This frame carries a caged toy quadcopter of 25 g, which also lands on it. Measured from the ground at the aircraft's centre (nose +y, mm), it holds four upright motors, 6.0 across and 15 long, at (±22.5, ±21) with their tops at z 18.3, and leads two 0.5 mm wires from each to the body; a guard sits on top with eight 3.0 mm screw bosses that end at z 18, 16.2 from the rotor axes at 27° and 106° (front right, others mirrored), and its two catch ledges lie at x ±24.8, z 23.4. A circuit board rests at z 23.9 and a cell cover's cups at z 12.5, both screwed at (±12.2, 0), with a 17.2 x 28 x 7.7 cell between cover and frame, centred at y 4.4, its top at z 16. The guard's 0.9 mm wall comes down into the frame's rim in posts, 5.8 wide outside each boss and wider at the waist. The board has a 1.6 mm hole for a peg at (-3.8, 11.5). Under its tail hang a charging socket, with its mouth at y -23.2 and its underside at z 20.5, and at y -14.3 the cell's socket and plug, 7.5 x 3.8 and down to z 15.8; fingernails pull the plug out from below. The cell's two 1.1 mm leads leave its back near x -6.6. A 5 mm lamp lies in the nose, its axis at z 20.9. Each motor pulls up to 0.1 N, falls of 1 m are normal, and 200,000 frames are needed a year.

Light weight, snap fits and hard landings point to polypropylene, moulded in one piece in a two-plate tool.

Each motor gets a tube with a wall of about 0.9 mm that runs down to the ground as a foot. Four slots make the wall springy, so a bead of 5.8 mm bore grips the 6.0 mm can. A claw on the rim holds the can's edge down. The can stands on a ledge at z 3.3, above a well where its wires turn outward. They rise in a groove that continues along a 2.9 mm wide arm to the body.

Three spokes, 0.9 mm thick, tie each tube to the hoop. The hoop has an eye under each of the guard's bosses, with a funnel that leads the boss in.

Two hooks with 0.6 mm barbs catch the guard's ledges, so it stays put while the screws are driven. The board's two bosses stand above the 1 mm floor and the cover's two hang in line below them.

The model, in CadQuery:

```python
"""Lower frame."""

import cadquery as cq
from math import cos, radians, sin, sqrt, tan

DRAFT = 0.6
LEAN = tan(radians(DRAFT))
ROTOR_X, ROTOR_Y = 22.5, 21
ROTOR = cq.Vector(ROTOR_X, ROTOR_Y)
SKIN = 0.9
TOP_Z, CAGE_Z, FLOOR_Z = 27.3, 17, 18
RING_R = 17.5
RING_FLARE = 4
HOOP_H = 1.9
HOOP_T = 0.95
HOOP_TOP = CAGE_Z + HOOP_H
FLARED = (TOP_Z - CAGE_Z) * tan(radians(RING_FLARE))
WAIST_X, WAIST_ANGLE = 26.4, -55  # the flat where two rings meet, and where each ring runs out toward it
END_Y, LOBE_X, DECK_ARC_R, LOBE_R = 23.8, 16, 21.6, 2.5
BODY_WALL, BODY_DRAFT = 1.15, 0.9
POST_ANGLES, WAIST_POST_ANGLE, POST_W = (27, 106), -60, 5.8
TAB_W = 3.6
TAB_H = 1
SEAT_PLAY, LEAD_IN = 0.2, 0.5  # round each post of the guard, in its seat on the frame
RIB_R = 16.2
EYE_D = 4.4
EYE_Z = CAGE_Z + TAB_H
SMALL_SCREW, SMALL_BOSS_D, SMALL_HOLE_D = (1.4, 4), 3, 1.6
SMALL_PILOT = 0.8 * SMALL_SCREW[0] - 0.05
HOOK_W, HOOK_X, CATCH_Z, BARB, BARB_RISE = 2.6, 24.75, 23.4, 0.6, 0.4
LAMP_Z = 20.9
LAMP_D = 5
PORT_W, PORT_SILL = 5.2, 20.4
MOTOR_D = 6
MOTOR_L = 15
MOTOR_Z = 3.3
POD_BORE, POD_R, POD_FOOT_R, POD_HEEL, POD_FLOOR, WELL_R = 6.02, 4.1, 3.3, 1.3, 1, 1.8
POD_SLOTS, POD_SLOT_ANGLE, POD_SLOT_TOP = (0, 88, 170, 300), 34, 13
POD_BEAD_D, POD_BEAD_Z, POD_PAD_D, POD_PAD_ANGLE, POD_PAD_H = 5.8, 8, 5.9, 28, 2.8
CLAW_R, CLAW_TOP = 2.78, 19.5
SPOKE_T, SPOKE_ROOT_Z, WAIST_SPOKE_ANGLE = 0.9, 12.5, -83
ARM_ANGLE, ARM_W, ARM_L, ARM_Z, FIN_R, GROOVE_W = 223, 2.9, 18, 13.3, 7.4, 1.35
BAY_W = 19.6
BAY_WALL = 0.85
BAY_FRONT = 19.6
BAY_BACK = -10.8
BAY_Y, BAY_SEAM = (BAY_FRONT + BAY_BACK) / 2, ARM_Z
CELL_SLOT_X, CELL_SLOT_W = -6.4, 5
CUP_Z = 12.5
FC_Z = 23.9
FC_T = 0.8
FC_TOP = FC_Z + FC_T
FC_SCREW_X = 12.2
FC_PEG, FC_PEG_D, FC_PEG_TOP = (-3.8, 11.5), 1.3, FC_TOP + 0.5  # it lets the board in only nose first
FC_PROPS = [(*FC_PEG, 2.4), (-3.6, -18.3, 1.4), (3.6, -18.3, 1.4)]  # x, y, diameter
PLUG_WINDOW = (-16.8, -11.4)
FLOOR_RAIL = 1.6


def polar(r, angle):
    return cq.Vector(r * cos(radians(angle)), r * sin(radians(angle)))


def level(z):
    return cq.Workplane("XY", origin=(0, 0, z))


def facing(angle, r=0):
    """An upright plane that looks outward from the rotor's centre; its y is the height."""
    return cq.Workplane(cq.Plane(ROTOR + polar(r, angle), polar(1, angle + 90), polar(1, angle)))


def radial(angle):
    """An upright plane through the rotor's centre; its x is the radius and its y the height."""
    return cq.Workplane(cq.Plane(ROTOR, polar(1, angle), polar(1, angle - 90)))


def wedge(width, top, bottom, lean=LEAN):
    """The section of a wall that narrows downward."""
    narrow = width / 2 - (top - bottom) * lean
    return [(-width / 2, top), (-narrow, bottom), (narrow, bottom), (width / 2, top)]


def sector(z, inner, outer, first, last):
    """A piece of a ring."""
    middle = (first + last) / 2
    return (
        cq.Workplane("XY", origin=(ROTOR_X, ROTOR_Y, z))
        .polyline([polar(inner, first), polar(outer, first)])
        .threePointArc(polar(outer, middle), polar(outer, last))
        .polyline([polar(inner, last)], includeCurrent=True)
        .threePointArc(polar(inner, middle), polar(inner, first))
        .close()
    )


def pillar(x, y, d, start, end):
    """A drafted boss or core pin from the height start to the height end, where it is d across."""
    height = abs(end - start)
    return cq.Solid.makeCone(d / 2 + height * LEAN, d / 2, height, cq.Vector(x, y, start), cq.Vector(0, 0, end - start))


def cage_plan(z, grow, end_y=END_Y):
    """A quarter of the cage's outline."""
    r, waist = RING_R + grow, WAIST_X + grow
    start = ROTOR + polar(r, WAIST_ANGLE)
    corner = (waist, start.y - (start.x - waist) * tan(radians(90 + WAIST_ANGLE)))
    end = (ROTOR_X - sqrt(r**2 - (end_y - ROTOR_Y) ** 2), end_y)
    return (
        level(z)
        .polyline([end, (0, end_y), (0, 0), (waist, 0), corner, (start.x, start.y)])
        .threePointArc(ROTOR + polar(r, 60), end)
        .close()
    )


def deck(inset, end_y):
    """A quarter of the waisted body's floor."""
    ring, arc, lobe = RING_R - SKIN + inset, DECK_ARC_R + inset, LOBE_X - inset
    neck = (ROTOR_X - ring, ROTOR_Y)
    centre = cq.Vector(neck[0] + arc, ROTOR_Y)
    corner = (lobe, ROTOR_Y - sqrt(arc**2 - (centre.x - lobe) ** 2))
    end = (ROTOR_X - sqrt(ring**2 - (end_y - ROTOR_Y) ** 2), end_y)
    return (
        level(CAGE_Z)
        .polyline([end, (0, end_y), (0, 0), (lobe, 0), corner])
        .threePointArc(centre + polar(arc, 210), neck)
        .threePointArc(ROTOR + polar(ring, 177), end)
        .close()
        .extrude(FLOOR_Z - CAGE_Z)
        .edges(cq.selectors.NearestToPointSelector((*corner, (CAGE_Z + FLOOR_Z) / 2)))
        .fillet(LOBE_R - inset)
    )


def post_face(gap=0, notch=True, lead=0):
    """A post of the guard seen from outside, notched for the frame's tab. With lead: its seat, which flares at the top of the lower hoop."""
    half, under, tab = POST_W / 2 + gap, TOP_Z - HOOP_H, TAB_W / 2 + 0.25 - gap
    flare = [(half - 0.1, HOOP_TOP - lead), (half - 0.1 + lead, HOOP_TOP)] if lead else []
    recess = [(tab, CAGE_Z + TAB_H), (tab, CAGE_Z)] if notch else []
    side = [*recess, (half - 0.1, CAGE_Z), *flare, (half + 0.1, under)]
    return side + [(-x, z) for x, z in reversed(side)]


def post_zones(gap=0, notch=True, lead=0):
    """Where the guard's posts stand."""
    zones = cq.Workplane("XY", origin=(WAIST_X - 2, 0, CAGE_Z)).box(8, 5.5, TOP_Z - CAGE_Z, centered=False)
    for angle in (*POST_ANGLES, WAIST_POST_ANGLE):
        face = post_face(gap, notch and angle != WAIST_POST_ANGLE, lead)
        zones = zones.union(facing(angle, RING_R - 3).polyline(face).close().extrude(6))
    return zones


POST_SPOTS = [ROTOR + polar(RIB_R, angle) for angle in POST_ANGLES]


def groove():
    """The leads' way from under the motor, up the fin and along the arm."""
    side = (
        radial(ARM_ANGLE)
        .workplane(offset=-ARM_W)
        .polyline([(0, POD_HEEL + SKIN), (FIN_R - 1.7, POD_HEEL + SKIN), (FIN_R - 0.9, ARM_Z + 1), (ARM_L - 5, ARM_Z + 1), (ARM_L - 1.5, FLOOR_Z), (0, FLOOR_Z)])
        .close()
        .extrude(2 * ARM_W)
    )
    return facing(ARM_ANGLE).polyline(wedge(GROOVE_W, FLOOR_Z, POD_HEEL)).close().extrude(ARM_L).intersect(side)


def pod_room():
    """The motor's seat and the well for its leads. A bead halfway up the springy staves grips the can, and a pad over each slot centres its top."""
    seat, below, above, mouth = (POD_BORE / 2 + (z - MOTOR_Z) * tan(radians(BODY_DRAFT)) for z in (MOTOR_Z, POD_BEAD_Z - 2, POD_BEAD_Z + 2, FLOOR_Z))
    bead, pad = [(below, POD_BEAD_Z - 2), (POD_BEAD_D / 2, POD_BEAD_Z), (above, POD_BEAD_Z + 2)], POD_PAD_D / 2
    room = (
        radial(0)
        .polyline([(0, POD_FLOOR), (WELL_R, POD_FLOOR), (WELL_R + 0.1, MOTOR_Z), (seat, MOTOR_Z), *bead, (mouth, FLOOR_Z), (0, FLOOR_Z)])
        .close()
        .revolve(360, (0, 0), (0, 1))
    )
    for angle in POD_SLOTS:
        room = room.cut(
            radial(angle - POD_PAD_ANGLE / 2)
            .polyline([(pad, POD_SLOT_TOP), (POD_R, POD_SLOT_TOP), (POD_R, FLOOR_Z), (mouth + 0.1, FLOOR_Z), (pad + POD_PAD_H * LEAN, POD_SLOT_TOP + POD_PAD_H)])
            .close()
            .revolve(POD_PAD_ANGLE, (0, 0), (0, 1))
        )
    return room


def pod_slot(angle):
    """It bares the motor's can, and leaves the pod's wall springy."""
    rows = ((0, POD_PAD_D / 2 - 0.25, POD_SLOT_ANGLE / 2 + 3), (POD_SLOT_TOP, POD_PAD_D / 2 - 0.05, POD_SLOT_ANGLE / 2))
    return cq.Solid.makeLoft([sector(z, inner, POD_R + 1, angle - half, angle + half).val() for z, inner, half in rows], True)


def pod_claw():
    """It stands on the pod's rim, over the outer slot, and holds the can down by its edge."""
    side, rim = MOTOR_D / 2 + 0.02, MOTOR_Z + MOTOR_L
    return (
        radial(POD_SLOTS[0] - POD_PAD_ANGLE / 2)
        .polyline([(side, POD_SLOT_TOP + POD_PAD_H), (POD_R - 0.3, POD_SLOT_TOP + POD_PAD_H), (POD_R, FLOOR_Z), (POD_R - 0.1, CLAW_TOP), (side + 0.2, CLAW_TOP), (CLAW_R, rim + 0.4),
                   (CLAW_R, rim), (side, rim - 0.25)])
        .close()
        .revolve(POD_PAD_ANGLE, (0, 0), (0, 1))
    )


def bay_plan(inset):
    """The outline of the flight cell's bay at its seam."""
    return cq.Sketch().rect(BAY_W - 2 * inset, BAY_FRONT - BAY_BACK - 2 * inset).vertices().fillet(1.4 - inset)


behind = FLARED - SKIN - SEAT_PLAY
backing = (
    cage_plan(CAGE_Z, FLARED)
    .extrude(HOOP_H)
    .cut(cage_plan(CAGE_Z, behind - HOOP_T).extrude(HOOP_H))
    .intersect(post_zones(SEAT_PLAY + 1.1, notch=False))
)

steps = ((CAGE_Z, behind), (HOOP_TOP - LEAD_IN, behind), (HOOP_TOP, behind - 0.3))
seats = post_zones(SEAT_PLAY, lead=LEAD_IN).cut(cq.Solid.makeLoft([cage_plan(z, grow).val() for z, grow in steps], True))

fin_corner = ROTOR + polar(FIN_R, ARM_ANGLE)
arm_side = (
    radial(ARM_ANGLE)
    .workplane(offset=-ARM_W)
    .polyline([(POD_R - 1, POD_HEEL), (FIN_R - 0.8, POD_HEEL), (FIN_R, ARM_Z), (ARM_L, ARM_Z), (ARM_L, FLOOR_Z), (POD_R - 1, FLOOR_Z)])
    .close()
    .extrude(2 * ARM_W)
    .edges(cq.selectors.NearestToPointSelector((fin_corner.x, fin_corner.y, ARM_Z)))
    .fillet(1)
)
arm = facing(ARM_ANGLE).polyline(wedge(ARM_W, FLOOR_Z, POD_HEEL)).close().extrude(ARM_L).intersect(arm_side)

barb = CATCH_Z + BARB_RISE
hook = (
    cq.Workplane("XZ")
    .polyline([(HOOK_X - 1.05, HOOP_TOP), (HOOK_X - 0.05, HOOP_TOP), (HOOK_X, CATCH_Z), (HOOK_X + BARB, barb), (HOOK_X + BARB, barb + 0.4), (HOOK_X - 0.1, barb + 1.6),
               (HOOK_X - 0.95, barb + 1.6)])
    .close()
    .extrude(-HOOK_W)
    .intersect(cq.Workplane("YZ").polyline(wedge(HOOK_W - 0.1, barb + 2, HOOP_TOP, -LEAN)).close().extrude(WAIST_X))
)

window = (
    deck(FLOOR_RAIL, END_Y - SKIN)
    .mirror("YZ", union=True)
    .mirror("XZ")
    .intersect(
        cq.Workplane("XY", origin=(0, PLUG_WINDOW[0], CAGE_Z))
        .box(BAY_W, PLUG_WINDOW[1] - PLUG_WINDOW[0], HOOP_H, centered=(True, False, False))
    )
)

# lower hoop, which steps in behind each post of the guard
frame = (
    cage_plan(CAGE_Z, FLARED, ROTOR_Y - 0.5)
    .extrude(HOOP_H)
    .cut(cage_plan(CAGE_Z, FLARED - HOOP_T, ROTOR_Y - 0.5).extrude(HOOP_H))
    .union(backing)
    .cut(seats)
    .cut(cq.Workplane("XY", origin=(HOOK_X, 0, CAGE_Z)).box(3, HOOK_W / 2 + 0.2, HOOP_H, centered=False))
    .union(cq.Workplane("XY", origin=(HOOK_X - 1.3, 0, CAGE_Z)).box(1.3, 3.6, HOOP_H, centered=False))
    .union(cq.Workplane("XY", origin=(HOOK_X, HOOK_W / 2 + 0.2, CAGE_Z)).box(1, 2.1, HOOP_H, centered=False))
    .union(hook)
)

# an eye under each boss of the guard, with a funnel that leads the boss in
seat = SMALL_BOSS_D / 2 + SEAT_PLAY
frame = frame.union(level(CAGE_Z).pushPoints(POST_SPOTS).circle(EYE_D / 2).extrude(TAB_H))
frame = frame.cut(level(CAGE_Z).pushPoints(POST_SPOTS).circle(SMALL_HOLE_D / 2).extrude(TAB_H))
for spot in POST_SPOTS:
    frame = frame.cut(cq.Solid.makeCone(seat, seat + LEAD_IN - 0.1, HOOP_TOP - EYE_Z, spot + cq.Vector(0, 0, EYE_Z), cq.Vector(0, 0, 1)))

# pod, spokes and arm
frame = frame.union(
    radial(0)
    .polyline([(0, 0), (POD_FOOT_R - 0.4, 0), (POD_FOOT_R, 0.4), (POD_FOOT_R + 0.1, POD_HEEL), (POD_R - 0.2, POD_HEEL), (POD_R, FLOOR_Z), (0, FLOOR_Z)])
    .close()
    .revolve(360, (0, 0), (0, 1))
)
for angle in POD_SLOTS:
    frame = frame.cut(pod_slot(angle))
for angle, reach in [*((a, RIB_R - EYE_D / 2 + 0.5) for a in POST_ANGLES), (WAIST_SPOKE_ANGLE, RING_R + 0.4)]:
    root = facing(angle, POD_R - 0.5).polyline(wedge(SPOKE_T, FLOOR_Z, SPOKE_ROOT_Z)).close().val()
    tip = facing(angle, reach).polyline(wedge(SPOKE_T, FLOOR_Z, CAGE_Z - 0.3)).close().val()
    frame = frame.union(cq.Solid.makeLoft([root, tip], True))
frame = frame.union(arm).cut(pod_room()).cut(groove()).union(pod_claw())

# floor of the body
frame = frame.union(deck(0.1, END_Y - SKIN - 0.1)).mirror("XZ", union=True)

# a boss for the flight board above the floor, and one for the cell cover below it
frame = (
    frame.union(pillar(FC_SCREW_X, 0, SMALL_BOSS_D, FLOOR_Z, FC_Z))
    .union(pillar(FC_SCREW_X, 0, SMALL_BOSS_D, CAGE_Z, CUP_Z))
    .cut(pillar(FC_SCREW_X, 0, SMALL_PILOT, FC_Z, FLOOR_Z + 1))
    .cut(pillar(FC_SCREW_X, 0, SMALL_PILOT, CUP_Z, CAGE_Z))
    .union(
        cq.Workplane("YZ", origin=(BAY_W / 2 - 0.3, 0, 0))
        .polyline(wedge(SMALL_BOSS_D - 0.6, CAGE_Z, BAY_SEAM + SEAT_PLAY))
        .close()
        .extrude(FC_SCREW_X - BAY_W / 2 - 0.5)
    )
    .mirror("YZ", union=True)
)

# upper part of the cell's bay, with a slot behind for the cell's leads
bay = cq.Workplane("XY", origin=(0, BAY_Y, BAY_SEAM))
frame = (
    frame.union(bay.placeSketch(bay_plan(BAY_WALL - BODY_WALL)).extrude(FLOOR_Z - BAY_SEAM, taper=-DRAFT))
    .cut(bay.placeSketch(bay_plan(BAY_WALL)).extrude(CAGE_Z - BAY_SEAM, taper=DRAFT))
    .cut(
        cq.Workplane("XY", origin=(CELL_SLOT_X, BAY_BACK, BAY_SEAM))
        .rect(CELL_SLOT_W, 3)
        .extrude(CAGE_Z - BAY_SEAM, taper=DRAFT)
    )
)

# tail: window for the cell's plug, with room for a fingernail on each side, and the tongue under the charging socket
tongue = (
    cq.Workplane("XZ", origin=(0, -END_Y - 0.1, 0))
    .polyline(wedge(PORT_W - 0.2, PORT_SILL, CAGE_Z, -LEAN))
    .close()
    .extrude(-SKIN - 0.2)
    .cut(cq.Workplane("XY", origin=(0, -END_Y, PORT_SILL)).box(2.4, 4, 4))
)
frame = frame.cut(window).union(tongue)

# nose: cradle under the lamp
cradle = (
    cq.Workplane("XZ", origin=(0, END_Y + 0.1, 0))
    .polyline(wedge(PORT_W - 0.2, LAMP_Z - 1.5, CAGE_Z, 0))
    .close()
    .extrude(SKIN + 0.3)
    .cut(cq.Workplane("XZ", origin=(0, END_Y + 1, LAMP_Z)).circle(LAMP_D / 2 + 0.05).extrude(SKIN + 2))
)
frame = frame.union(cradle)

# props under the board's nose and tail, and its peg
for x, y, d in FC_PROPS:
    frame = frame.union(cq.Workplane("XY", origin=(x, y, FLOOR_Z)).circle(d / 2).extrude(FC_Z - FLOOR_Z, taper=1))
frame = frame.union(pillar(*FC_PEG, FC_PEG_D, FC_Z, FC_PEG_TOP))

result = frame
```
